Two click buttons and a scroll rocker below a notebook's touchpad must work four small switches and return by themselves. With the rocker's middle as origin, x to the right, y to the rear and z down from the deck's top, the deck has openings of 17.8 x 11.3 mm with 4.9 mm corners at x ±21.5, and between them a waisted one 25 mm long and 8 mm wide at the waist. Four M2 threaded bosses end at z 5.1, at x ±35, y -8.5 and 10.5. The switches stand 4.3 mm high on a board whose top is at z 10.85, at (±21.5, 0) and (0, ±8); each needs 1.6 N and travels 0.25 mm. The same screws must hold the board, and a push on the rocker's middle must not work a switch. Office use with constant clicking, 100,000 sets a year.

Three separate buttons would need pivots and springs, so I mould all of them in one ABS frame and let thin arms do both jobs. Each click button hangs on an arm 5 mm wide and 1.2 thick, with its middle 13.5 mm from the root. Pressing it 0.5 mm takes only about 0.3 N besides the switch, since the rear bar it hangs from, 4 mm wide and 1.2 thick, twists more than the arm bends. That still lifts a cap of under 1 g, and it stresses the arm to about 3 MPa, low enough for constant use.

The rocker sits on a bar of 1.1 x 1.2 mm that twists, carried by two arms. A peg under its middle stops 0.1 mm above the board and takes a straight push. Four posts on the frame set the board's distance, so the 0.25 mm gap over the switches depends on this part and the switch height alone. The caps are hollow, with 1.2 mm sides and 1.5 mm tops, to avoid sink marks, though the 2 mm plungers and the 2.2 mm peg are thicker than the tops they stand on and may still leave faint ones. They stand 0.3 mm above the deck, with about 0.5 mm round the buttons and 0.6 round the rocker at the deck.

The model, in CadQuery:

```python
"""Button plate. Both click buttons and the scroll rocker, on spring arms in one frame.

x and y count from the notebook's middle, and z up from the underside of its lower case:
the rocker's middle lies at (-7, -97.5) and the deck's top at 23.
"""

import math

import cadquery as cq

WALL = 1.5
DRAFT = 1
PAD_X = -7
BUTTON_Y, BUTTON_X, BUTTON_W, BUTTON_D, BUTTON_TOP = -97.5, 21.5, 17, 10.5, 23.3
ROCKER_D, ROCKER_WAIST, ROCKER_ARM, ROCKER_BAR = 24, 7, 8, 11
BUTTONS = [(PAD_X + s * BUTTON_X, BUTTON_Y) for s in (-1, 1)]
SWITCHES = BUTTONS + [(PAD_X, BUTTON_Y + s * ROCKER_ARM) for s in (-1, 1)]
FRAME_Z, FRAME_T, FRAME_Y = 16.7, 1.2, -84  # the buttons' frame and the root of its arms
FRAME_SCREWS = [(PAD_X + x, y) for x in (-35, 35) for y in (-106, -87)]
SWITCH_H = 4.3
SWITCH_PLAY = 0.25
BUTTON_BOARD_TOP = FRAME_Z - SWITCH_PLAY - SWITCH_H


def prism(shape, z0, z1, places):
    """A sketch drawn from level z0 up to level z1 at each place; it narrows on the way by the draft."""
    return (
        cq.Workplane(origin=(0, 0, z0))
        .pushPoints(places)
        .placeSketch(shape)
        .extrude(z1 - z0, taper=DRAFT)
    )


def rounds(places, d, z0, z1):
    """A round pin from level z0 to level z1 at each place; it narrows on the way by the draft."""
    h = abs(z1 - z0)
    end_r = d / 2 - h * math.tan(math.radians(DRAFT))
    pin = cq.Solid.makeCone(d / 2, end_r, h, cq.Vector(0, 0, 0), cq.Vector(0, 0, z1 - z0))
    return cq.Workplane(origin=(0, 0, z0)).pushPoints(places).eachpoint(lambda loc: pin.moved(loc))


def button_shape(grow=0):
    return (
        cq.Sketch()
        .rect(BUTTON_W + 2 * grow, BUTTON_D + 2 * grow)
        .vertices()
        .fillet(4.5 + grow)
    )


def rocker_shape(grow=0):
    waist_r = 26
    waist = ROCKER_WAIST / 2 + grow
    y = ROCKER_D / 2 + grow
    x = ROCKER_WAIST / 2 + waist_r - math.sqrt((waist_r - grow) ** 2 - y**2)
    return (
        cq.Sketch()
        .segment((-x, -y), (x, -y))
        .arc((x, -y), (waist, 0), (x, y))
        .segment((x, y), (-x, y))
        .arc((-x, y), (-waist, 0), (-x, -y))
        .assemble()
        .vertices()
        .fillet(2 + grow)
    )


top, (left, front), (right, _) = FRAME_Z + FRAME_T, FRAME_SCREWS[0], FRAME_SCREWS[-1]
plate = (
    cq.Workplane(origin=(0, 0, FRAME_Z))
    .pushPoints([(PAD_X, FRAME_Y + 2)])
    .rect(right - left + 6, 4)
    .extrude(FRAME_T)
    .pushPoints([(x, (front - 3 + FRAME_Y + 4) / 2) for x in (left, right)])
    .rect(6, FRAME_Y + 7 - front)
    .extrude(FRAME_T)
    .pushPoints([(x, FRAME_Y - 4.5) for x, _ in BUTTONS])  # spring arms
    .rect(5, 9)
    .extrude(FRAME_T)
    .pushPoints([(PAD_X + x, FRAME_Y - 7.5) for x in (-ROCKER_BAR, ROCKER_BAR)])
    .rect(2.6, 15)
    .extrude(FRAME_T)
    .pushPoints([(PAD_X, BUTTON_Y)])  # torsion bar of the rocker
    .rect(2 * ROCKER_BAR, 1.1)
    .extrude(FRAME_T)
)
plate = (
    plate.union(prism(button_shape(), FRAME_Z, BUTTON_TOP, BUTTONS))
    .union(prism(rocker_shape(), FRAME_Z, BUTTON_TOP, [(PAD_X, BUTTON_Y)]))
    .faces(">Z")
    .edges()
    .fillet(1)
)
plate = (
    plate.cut(prism(button_shape(-1.2), FRAME_Z, BUTTON_TOP - WALL, BUTTONS))
    .cut(prism(rocker_shape(-1.2), FRAME_Z, BUTTON_TOP - WALL, [(PAD_X, BUTTON_Y)]))
    .union(rounds(SWITCHES, 2, BUTTON_TOP - WALL, FRAME_Z))  # plungers
    # fulcrum: it takes a push on the rocker's middle
    .union(rounds([(PAD_X, BUTTON_Y)], 2.2, BUTTON_TOP - WALL, BUTTON_BOARD_TOP + 0.1))
    .union(rounds(FRAME_SCREWS, 5, FRAME_Z, BUTTON_BOARD_TOP))
    .cut(rounds(FRAME_SCREWS, 2.5, BUTTON_BOARD_TOP, top))
)

result = plate
```
